A plastic cup covers the motor of a drive unit, and three supports carry it. Please design the support; 900 a year.

Measure from the motor plate's face. The plate is aluminium, with an M6 thread 14 mm deep at 56.5 mm from the unit's axis. The motor ends at 106 mm. The cup's inner pad rests on the support's tip at 109 mm, where the cup's wall is 61 mm from the axis; near the plate it is 64 mm.

A captive M4 thumb screw comes through the pad. It has a plain waist, then 6 mm of thread that lies 8 to 14 mm below the tip when tight. Once undone, the thread should hang free without dropping out of line.

Someone may push the cup, which puts 20 N sideways on each tip. The air is clean and dry, and the supports stay visible when the cup is off.

The cup's wall leans inward towards the tip, so the post steps down. A 9.5 mm foot, 25 mm long, gives a broad seat on the plate. At the tip that diameter would reach 61.25 mm from the axis and foul the wall, so the rest is 7.5 mm.

A 12 mm M6 stud is turned in one piece with it, with a 4.6 mm relief so that the shoulder seats fully. If the shoulder ever lifts, 20 N at 109 mm bends this neck at 2,180 / 9.6 = 230 MPa. 7075-T6 yields at about 500 MPa; a common soft alloy would have little in hand.

Two flats, 8 mm across, take a spanner on the foot.

At the tip a 4.5 mm plain bore goes 7.5 mm down, and the M4 thread follows to 16 mm. The undone screw's thread lies loose in that bore.

CAD program (CadQuery, mm):

```python
"""Post."""

import math
import cadquery as cq

EDGE = 0.5
CLEAR = {3: 3.4, 4: 4.5, 5: 5.5, 6: 6.6}
PITCH = {3: 0.5, 4: 0.7, 5: 0.8, 6: 1.0}
POST_D, POST_L, POST_FOOT_D, POST_FOOT_L = 7.5, 109, 9.5, 25
POST_AF, POST_FLAT_FROM, POST_FLAT_TO = 8, 10, 21
POST_STUD_L, POST_BORE_DEPTH, POST_TAP_DEPTH = 12, 7.5, 16  # a thumb screw's thread lies free in the plain bore when it is undone


def turned(profile):
    """A solid of revolution about Z from the corners (diameter, z) of its half section."""
    return cq.Workplane("XZ").polyline([(d / 2, z) for d, z in profile]).close().revolve(360, (0, 0, 0), (0, 1, 0))


def drilled(d, depth, mouth=0.3):
    """A hole down from z = 0 with a chamfered mouth and a 140 degree point."""
    return turned([(0, 0), (d + 2 * mouth, 0), (d, -mouth), (d, -depth), (0, -depth - d / 2 * math.tan(math.radians(20)))])


def tap_drill_depth(d, depth):
    return depth + 3 * PITCH[d]


def tapped(d, depth):
    """A blind thread down from z = 0, with its core hole three pitches deeper."""
    core, bottom = d - PITCH[d], tap_drill_depth(d, depth)
    rows = [(0, 0), (d + 0.4, 0), (d, -0.2), (d, -depth), (core, -depth), (core, -bottom), (0, -bottom - core / 2 * math.tan(math.radians(20)))]
    return turned(rows)


POST_RELIEF_D, POST_RELIEF_W = 4.6, 2

# foot and shaft
post = (
    cq.Workplane("XY")
    .circle(POST_FOOT_D / 2).extrude(POST_FOOT_L)
    .faces(">Z").edges().chamfer(EDGE)
    .faces(">Z").workplane()
    .circle(POST_D / 2).extrude(POST_L - POST_FOOT_L)
    .faces(">Z").edges().chamfer(EDGE)
)

# stud with its thread relief
post = (
    post.faces("<Z").workplane()
    .circle(POST_RELIEF_D / 2).extrude(POST_RELIEF_W)
    .faces("<Z").workplane()
    .circle(6 / 2).extrude(POST_STUD_L - POST_RELIEF_W)
    .faces("<Z").edges().chamfer(0.7)
)

# spanner flats
flats = (
    cq.Workplane("XY", origin=(0, 0, POST_FLAT_FROM))
    .pushPoints([(side * (POST_AF + 2) / 2, 0) for side in (-1, 1)])
    .rect(2, POST_FOOT_D)
    .extrude(POST_FLAT_TO - POST_FLAT_FROM)
)
post = post.cut(flats)

# thread and plain bore in the top
post = (
    post
    .cut(tapped(4, POST_TAP_DEPTH).translate((0, 0, POST_L)))
    .cut(drilled(CLEAR[4], POST_BORE_DEPTH).translate((0, 0, POST_L)))
)

result = post
```
